This is the visible left side of a power cabinet, which also holds the front covers on. x from the middle, y back from the lower covers' stop plane, z from the floor.

- It lies on the frame at x −218.8 and must stay within x −220. Flush M3 screws, 4.8 mm heads, at (y, z): 15 with 112, 295, 478; 168, 348 and 528 with 76; 67 with 572, 668; (388, 637); (622, 677).
- Front posts: M3 screws at x −209.5, z 173, 357, 541.
- Five covers stop on it at y 0, up to z 551. A taller one above stops at y 57.
- At x −209.5, spring clips catch behind 8 × 5 mm slots at z 137, 229, 321, 413, 505, 580 and 673, with 11 N each. Pins of 4.5 mm locate the lower five, 26.5 mm above and below each clip.
- Rear covers lie against y 688.8, with M4 screws at x −209.5, z 110, 315, 520, 560, 670.
- Top cover edge: z 683. Frame's underside: z 63. The module bays begin at x −202.4 and must stay clear.
- 230 V inside: the panel must be bonded to the earthed frame.
- Dry room; 1,500 a year.

Being both skin and catch, the panel needs a clean outside and accurate front edges. It is 1.2 mm DC01 steel, punched from the outside so that the burr stands inside, then folded and powder coated. The countersinks and the M4 collars are masked from the powder, so that the screws bond the panel to the earthed frame and the rear covers to the panel.

Front and rear edges fold in by 17.6 mm. The front fold carries the clip slots and the 5.5 mm pin holes, cut in the same punching, so each cover lines up with the side it meets. The pins have 0.5 mm of clearance all round.

Above z 553 the front edge steps back to y 57, where the taller cover stops. A 2 mm relief separates the two folds.

The countersinks are only 0.7 mm deep, which leaves 0.5 mm of sheet under the flat heads. The rear fold has five M4 collars, so the rear covers come off without loose nuts. The panel ends at z 682.6, just under the top cover's edge.

CAD program (FreeCAD, mm):

```python
"""Left panel."""

import FreeCAD as App
import Part
from FreeCAD import Vector

WIDTH = 440
DEPTH = 690
SHEET = 1.2
BASE_Z, FIRST_ROW, ROW_PITCH, BAY_PITCH = 63, 91, 92, 203
ROWS = [FIRST_ROW + ROW_PITCH * i for i in range(5)]
DECK_Z = ROWS[-1] + ROW_PITCH
SIDE = WIDTH / 2
WALL_X = BAY_PITCH - SHEET / 2
BACK = DEPTH - SHEET
HEADER_Y = 57
RIM_Z = 683
POST_X = 209.5
PIN_Z = 26.5
PIN_D = 4.5
CLIP_SLOT = (8, 5)
SINK_D = 4.8
SINK_H = 0.7
M3_CLEAR = 3.4
SIGNS = (-1, 1)

TO_WALL, TO_BASE = [(15, z) for z in (112, 295, 478)], [(y, 76) for y in (168, 348, 528)]
TO_HEADER = [(67, 572), (67, 668)]
TO_DECK = [(388, 637), (622, 677)]
TO_SIDE = TO_WALL + TO_BASE + TO_HEADER + TO_DECK
POST_SEATS = [(-POST_X, z + 82) for z in ROWS[::2]]
PIN_SEATS = [(-POST_X, z + ROW_PITCH / 2 + s * PIN_Z) for z in ROWS for s in SIGNS]
CLIP_SEATS = [(-POST_X, z + ROW_PITCH / 2) for z in ROWS]
TOP_CLIP_SEATS = [(-POST_X, z) for z in (580, 673)]
REAR_SEATS, PLATE_SEATS = ([(-POST_X, z) for z in zs] for zs in ((110, 315, 520), (560, 670)))

X_AXIS = Vector(1, 0, 0)
Y_AXIS = Vector(0, 1, 0)


def rounded_box(width, depth, height, corner, radius):
    """Box with its two upright edges on the left rounded."""
    box = Part.makeBox(width, depth, height, corner)
    edges = [
        e
        for e in box.Edges
        if e.BoundBox.XMax < corner.x + 0.01 and e.BoundBox.ZLength > height / 2
    ]
    return box.makeFillet(radius, edges)


def channel(front, bottom, top):
    """Bent sheet along the left side, with a flange at the front and one at the back."""
    width, depth, height = SIDE - WALL_X, BACK - front, top - bottom
    outer = rounded_box(width, depth, height, Vector(-SIDE, front, bottom), 2 * SHEET)
    inner = rounded_box(
        width,
        depth - 2 * SHEET,
        height,
        Vector(-SIDE + SHEET, front + SHEET, bottom),
        SHEET,
    )
    return outer.cut(inner)


def clip_slot(x, y, z):
    """Cutter for a clip slot through a front flange."""
    width, height = CLIP_SLOT
    return Part.makeBox(width, SHEET, height, Vector(x - width / 2, y, z - height / 2))


def make_left_panel():
    step = DECK_Z + 2
    relief = Part.makeBox(
        SIDE - WALL_X, 3.5, step - DECK_Z, Vector(-SIDE, HEADER_Y, DECK_Z)
    )
    header = channel(HEADER_Y, DECK_Z, RIM_Z - 0.4).cut(relief)
    panel = channel(0, BASE_Z, DECK_Z).fuse(header).removeSplitter()

    cutters = []
    for y, z in TO_SIDE:
        seat = Vector(-SIDE, y, z)
        cutters.append(Part.makeCylinder(M3_CLEAR / 2, SHEET, seat, X_AXIS))
        cutters.append(Part.makeCone(SINK_D / 2, M3_CLEAR / 2, SINK_H, seat, X_AXIS))
    for x, z in POST_SEATS:
        cutters.append(Part.makeCylinder(M3_CLEAR / 2, SHEET, Vector(x, 0, z), Y_AXIS))
    for x, z in PIN_SEATS:
        cutters.append(Part.makeCylinder((PIN_D + 1) / 2, SHEET, Vector(x, 0, z), Y_AXIS))
    cutters += [clip_slot(x, 0, z) for x, z in CLIP_SEATS]
    cutters += [clip_slot(x, HEADER_Y, z) for x, z in TOP_CLIP_SEATS]
    panel = panel.cut(cutters)

    # Tapped collars, drawn out of the sheet's far side.
    thread, height = 4, 1
    seats = [Vector(x, BACK, z) for x, z in REAR_SEATS + PLATE_SEATS]
    collars = [
        Part.makeCylinder((thread + SHEET) / 2, SHEET + height, seat, -Y_AXIS) for seat in seats
    ]
    bores = [Part.makeCylinder(thread / 2, SHEET + height, seat, -Y_AXIS) for seat in seats]
    return panel.fuse(collars).cut(bores).removeSplitter()


result = make_left_panel()
Part.show(result)
```
